Background: a slim tube on a robot's tool bracket holds hoses clear of the wrist. It needs a foot that spreads its load into a thin plate.

Requirements:

- Tube: mild steel, 26 mm outside, 2 mm wall. Its lower end stands 54 mm above the plate.
- Plate: mild steel, 6 mm thick, 50 x 76 mm, with the tube's axis square to its middle.
- The hose holder clamps on the tube from about 205 mm above the plate upward; below that the room is free.
- Hoses pull sideways with up to 50 N, about 330 mm above the plate.
- The tube must stand straight before it is welded, without a jig.
- Painted after welding. Hoses may rub along it.
- 1,000 a year.

To hold the tube straight by itself, the socket takes it 40 mm deep in a 26.2 mm bore, 0.1 mm clear all round. A shoulder below, where the bore narrows to 20, sets the tube's height. The socket is 94 mm tall in all.

The pull gives 50 x 0.33 = 16.5 N m at the plate. A foot of 42 mm spreads that over a long ring weld. A foot of 48 mm, nearly the plate's full width, would make the ring longer, but leave only 1 mm of plate beside it at each long edge, too little for a 3 mm fillet. With 42 mm there are 4 mm. The fillet round it, 2.1 mm thick at its throat, then bears 16,500 / (π/4 x 42² x 2.1) = 6 MPa, which is very little. From there the outside tapers to 34 and then gently to 32 mm at the top. The wall there is 2.9 mm, close to the tube's own 2, which suits the weld between them and avoids a hard step in stiffness. The weld fills the 3 mm step to the tube, so a hose finds little to catch on.

The shape is round throughout, so it is turned and bored from bar. S235 matches tube and plate for welding, and the load asks for nothing stronger.

The model, in OpenSCAD:

```openscad
// Mast socket, foot down. The plate's top, on which it stands, lies at z = 93.

$fn = 96;

BRACKET_HALF = 87;
RIB = 6;
MAST_D = 26;
SOCKET_FROM = BRACKET_HALF + RIB;
SOCKET_TO = 187;
SOCKET_DEPTH = 40;
MAST_SOCKET_PROFILE = [
    [20.5, SOCKET_FROM],
    [21, SOCKET_FROM + 0.5],
    [21, SOCKET_FROM + 12],
    [17, SOCKET_FROM + 50],
    [16, SOCKET_TO - 0.5],
    [15.5, SOCKET_TO],
    [MAST_D / 2 + 0.1, SOCKET_TO],
    [MAST_D / 2 + 0.1, SOCKET_TO - SOCKET_DEPTH],
    [10, SOCKET_TO - SOCKET_DEPTH],
    [10, SOCKET_FROM]
];

rotate_extrude()
    polygon(MAST_SOCKET_PROFILE);
```
